A drone motor's shaft runs in two 6001 ball bearings, 12 × 28 × 8 mm. Their inner rings have to be clamped as one stack, and this part goes between them. Facing sides of the rings are 11.5 mm apart; the shaft there is 12 mm h5, and the rings' shoulders are 17.1 mm across. Next to the shoulders are rubber seals that stand still. The housing's land around your part has a 24 mm bore.

An M5 screw at the shaft's end draws the stack together with up to 4 kN. The shaft turns at up to 5,180 rpm, and spray can get in. With six motors an aircraft, that makes 2,400 a year.

The part only carries 4 kN of clamping, but its two faces decide whether the inner rings sit square. A plain turned sleeve is right: drilled and parted off from bar, then faced to 11.5 mm. Stainless 303 cuts freely and won't rust in the spray.

The outside is 16 mm, so it bears on the rings' shoulders and stays half a millimetre inside their edge, clear of the standing seals. The bore is 12.2: it slides over the shaft and leaves the centring to the bearings. That leaves 84 mm² of section, so the clamp gives 48 MPa and hardly shortens the sleeve. Round the outside, 4 mm remain to the housing's land.

CAD program (OpenSCAD, mm):

```openscad
// Bearing spacer.

$fn = 96;

BEARING_W = 8;
BEARING_Z = [21.5, 41];
SHAFT_D = 12;
HUB_D = 16;

SPACER_BORE = SHAFT_D + 0.2;
SPACER_L = BEARING_Z[1] - BEARING_Z[0] - BEARING_W;

eps = 0.01;

difference() {
    cylinder(d = HUB_D, h = SPACER_L);
    translate([0, 0, -eps])
        cylinder(d = SPACER_BORE, h = SPACER_L + 2 * eps);
}
```
